- Fixes the display head of a service robot to the top of its frame.
- Datum: middle of the frame's flat top; x forward, y left, z up from it.
- Frame: M4 threads at (2, ±14) and (30, ±28).
- Head: its flat back faces the bracket, with M4 screws coming from inside the head at (63.8, ±30, -15.9) and (75.2, ±30, -39.3). The screen looks forward and 26 degrees up from x.
- The head's lead rises through a 20 mm hole in the frame's top at (20, 0) and needs a 12 mm passage with a soft edge.
- A cover over the bracket leaves an opening toward the head 84 mm wide and 12 mm high. One of its screw bosses, 6.7 mm across, stands on the frame's top at (0, -42).
- Load: a 100 N press on the screen, up to 123 mm to either side of its middle, or 82 mm above or below it. The middle lies square in front of the line between the upper two head screws.
- 3,000 a year.

A press at the screen's side edge twists the bracket by 100 × 0.123 = 12.3 N m. In a plate 76 mm wide and 4 mm thick the shear is 3 × 12,300 / (76 × 16) = 30 MPa. A press 82 mm below the middle passes 113 mm from the frame's front screws and bends the plate there by 100 × 0.113 = 11.3 N m, and this settles the section. Beside the two screw holes 67 mm of width is left, and the stress is 6 × 11,300 / (67 × 16) = 63 MPa. Both are well within S235. The 4 mm also gives the head's M4 screws a thread as long as their diameter, so no nuts are needed behind the head.

The plate lies on the frame's top and folds down by 64 degrees, parallel to the screen, with an inside radius of 4 mm. It is laser-cut and bent, which suits a single simple fold, and painted.

The width leaves 4 mm each side in the cover's opening, but only 0.6 mm to the cover's screw boss, so the plate can't grow wider there. Four 4.5 mm holes match the frame. A 16 mm hole at (20, 0) takes a grommet with a 12 mm bore for the lead.

The model, in CadQuery:

```python
"""Head bracket."""

import math
import cadquery as cq

SIDES = (1, -1)  # left, right
CLEAR = {3: 3.4, 4: 4.5, 5: 5.5, 6: 6.6, 10: 10.5}  # clearance holes by thread size
HEAVY_T = 4
LEAN = 6
FRAME = cq.Location((-28, 0, 153), (0, -LEAN, 0))
POST_LENGTH = 900
FOOT_HIGH = 20
ARCH_HIGH = 152
ARCH = FRAME * cq.Location((0, 0, FOOT_HIGH + POST_LENGTH))
BRACKET_SCREWS = [(x, s * y) for x, y in ((2, 14), (30, 28)) for s in SIDES]
HEAD_TILT = 32
HEAD = cq.Vector(-60.5, 0, 1219)
HEAD_DEEP = 17
HEAD_SCREWS = [(x, y) for x in (-30, 30) for y in (-26, 0)]
HEAD_WAY = (20, 0)
GROMMET_D = 16


def tan(degrees):
    return math.tan(math.radians(degrees))


def head_bracket_screen():
    """The screen's plane, seen from the frame's flat top."""
    top = cq.Plane(ARCH * cq.Location((0, 0, ARCH_HIGH)))
    tilt = math.radians(HEAD_TILT - LEAN)
    return cq.Plane(origin=top.toLocalCoords(HEAD), xDir=(0, 1, 0), normal=(math.cos(tilt), 0, math.sin(tilt)))


def head_bracket_sheet(screen):
    """Lies on the frame's flat top; its flange folds down parallel to the screen."""
    angle, t, radius, half = 90 - (HEAD_TILT - LEAN), HEAVY_T, HEAVY_T, 38
    end = HEAD_SCREWS[0][1] - 10
    inner = screen.toWorldCoords((0, end, -HEAD_DEEP - t))
    outer = screen.toWorldCoords((0, end, -HEAD_DEEP))
    corner = inner.x + inner.z / tan(angle)
    outer_corner = corner + t * tan(angle / 2)
    return (
        cq.Workplane("XZ")
        .polyline([(-6, 0), (corner, 0), (inner.x, inner.z), (outer.x, outer.z), (outer_corner, t), (-6, t)])
        .close()
        .extrude(half, both=True)
        .edges(cq.selectors.NearestToPointSelector((corner, 0, 0)))
        .fillet(radius)
        .edges(cq.selectors.NearestToPointSelector((outer_corner, 0, t)))
        .fillet(radius + t)
        .edges("|Z")
        .fillet(5)
        .edges(cq.selectors.ParallelDirSelector(screen.zDir))
        .fillet(5)
        .copyWorkplane(cq.Workplane("XY", origin=(0, 0, t)))
        .pushPoints(BRACKET_SCREWS)
        .hole(CLEAR[4])
        .pushPoints([HEAD_WAY])
        .hole(GROMMET_D)
    )


screen = head_bracket_screen()
bracket = (
    head_bracket_sheet(screen)
    .copyWorkplane(cq.Workplane(screen).workplane(offset=1 - HEAD_DEEP))
    .pushPoints(HEAD_SCREWS)
    .hole(4, HEAVY_T + 2)
)

result = bracket
```
